The front of a 400 V, 16 A wall plug carries its pins. Datum: centre of the face they leave, z toward the socket, sizes in mm.

- IEC 60309-2, five poles, 6 h: 56.1 outside, 48.8 inside, 37 deep; key 6 wide and 3 high, beside earth.
- Pins on a 26.5 circle, 72° apart: one of 7, four of 5. Their 9 mm heads lie between z -3 and -20.
- A carrier closes behind the heads, with one central 3.5 screw.
- The plug's body, 63.6 across, screws on from behind with M56x2 up to z -3.2. Its shoulder at z -12.6 backs a 50x2 O-ring.
- A steel leaf, 4 wide and 0.5 thick, locks the body through an open window at z -7.1. Its tip, 90° from the key and 1 above the thread, must press in flush.
- IP44, outdoors; no live part within reach.
- 20,000 a year.

One moulding in flame-retardant PA6 holds the live pins, the thread and the lock.

- **Bore:** it widens from 48.5 mm at the floor to 49.2 at the rim. The mould core needs this draft, and the standard's 48.8 lies within it.
- **Pins:** they pass holes 0.2 mm wider than themselves, while their heads stop behind the floor. A central boss ends level with the heads, so the carrier's single screw shuts all five in.
- **Thread:** the 8 mm spigot's end face stands 1.6 mm from the body's shoulder and squeezes the 2 mm O-ring by 20 %.
- **Lock:** the leaf's pocket is blind, with a boss round it inside. Water or a wire entering the body's window therefore can't reach the cores.
- **Key:** with the wall behind it, it would be a lump 6.5 mm thick and sink as it cools. A hole 10 mm deep cores it.

A 66 mm flange covers the front edge of the body.

CAD program (build123d, mm):

```python
"""Plug shroud."""

from math import radians, tan
from build123d import *

DRAFT = 0.6
SCREW_PILOT = {2.9: 2.4, 3.5: 2.9}  # thread-forming screws
SHROUD_D, SHROUD_BORE, SHROUD_L, PIN_CIRCLE, PIN_D, EARTH_D = 56.1, 48.8, 37, 26.5, 5, 7
PLUG_POLES = {pole: 72 * k for k, pole in enumerate(("PE", "L1", "L2", "L3", "N"))}
FLANGE_R = 33
FLANGE_T = 3
BODY_THREAD = 56
SPIGOT_Z = -11
HEAD_Z = -20
LATCH_Z = -7.1
LATCH_W = 4
LATCH_POCKET = [(-3, 30), (-2.9, 25.2), (1.8, 23.2), (16.72, 18.3), (16.8, 11.6), (17.8, 11.6), (17.95, 30)]
LATCH_BOSS = [(-4.8, 27), (-4.8, 24), (1.2, 21.6), (15, 17), (15, 9.8), (18.6, 9.8), (23, 16), (12, 27)]


def turned(profile, *rounds):
    """A body about z from (r, z) corners; rounds are (corner number, radius)."""
    with BuildPart() as body:
        with BuildSketch(Plane.XZ) as section:
            Polygon(*profile, align=None)
            for corner, radius in rounds:
                fillet(section.vertices().sort_by_distance((*profile[corner], 0))[0], radius)
        revolve(axis=Axis.Z)
    return body.part


def post(d, tip, root):
    """A drafted boss or core pin on z, d across at its tip."""
    return turned([(0, tip), (d / 2, tip), (d / 2 + abs(tip - root) * tan(radians(DRAFT)), root), (0, root)])


def pad(length, width, root, tip, draft=1):
    """A drafted rib or pocket on z, length x width at its root."""
    with BuildPart() as body:
        with BuildSketch(Plane.XY.offset(root)):
            Rectangle(length, width)
        extrude(amount=tip - root, taper=draft)
    return body.part


UPRIGHT = Rot(-90, 0, 0)


def spigot_room():
    """The hollow behind the shroud, less the boss round the latch's blind pocket."""
    with BuildPart() as room:
        add(post(49.2, -FLANGE_T, SPIGOT_Z))
        with BuildSketch(Plane.XY.offset(-FLANGE_T)):
            Polygon(*LATCH_BOSS, align=None)
        extrude(amount=SPIGOT_Z + FLANGE_T, taper=1, mode=Mode.SUBTRACT)
    return room.part


def latch_pocket():
    with BuildPart() as pocket:
        with BuildSketch(Plane.XY.offset(LATCH_Z)):
            Polygon(*LATCH_POCKET, align=None)
        extrude(amount=LATCH_W, both=True)
        add(Pos(0, 0, LATCH_Z) * UPRIGHT * pad(40, LATCH_W + 0.45, 30, 11, 0.5), mode=Mode.INTERSECT)
    return pocket.part


PINS = {pole: Rot(0, 0, angle) * Pos(PIN_CIRCLE / 2, 0) for pole, angle in PLUG_POLES.items()}

r, bore = SHROUD_D / 2, SHROUD_BORE / 2
with BuildPart() as shroud:
    add(turned([(0, 0), (bore - 0.15, 0), (bore + 0.2, SHROUD_L), (r, SHROUD_L), (r, 28.5), (r - 0.25, 28.4), (r - 0.25, 3), (r, 2.9),
                (r, 0), (FLANGE_R, -0.2), (FLANGE_R, -FLANGE_T), (0, -FLANGE_T)], (3, 0.6), (9, 0.5)))
    with BuildSketch(Plane.XY.offset(SPIGOT_Z)):  # M56 x 2
        Circle(BODY_THREAD / 2)
    extrude(amount=-FLANGE_T - SPIGOT_Z)
    add(spigot_room(), mode=Mode.SUBTRACT)
    add(latch_pocket(), mode=Mode.SUBTRACT)
    with BuildSketch(Plane.XY.offset(SHROUD_L)), Locations((r + 1, 0)):  # key, 6 wide and 3 high
        RectangleRounded(4, 6, 1)
    extrude(amount=-12)
    add(Pos(r, 0) * post(2.6, SHROUD_L - 10, SHROUD_L), mode=Mode.SUBTRACT)  # cored
    add(post(7.2, HEAD_Z, -FLANGE_T))
    add(post(SCREW_PILOT[3.5] - 0.4, -FLANGE_T, HEAD_Z), mode=Mode.SUBTRACT)
    for pole, place in PINS.items():
        with Locations(place):
            Hole((EARTH_D if pole == "PE" else PIN_D) / 2 + 0.1)

result = shroud.part
```
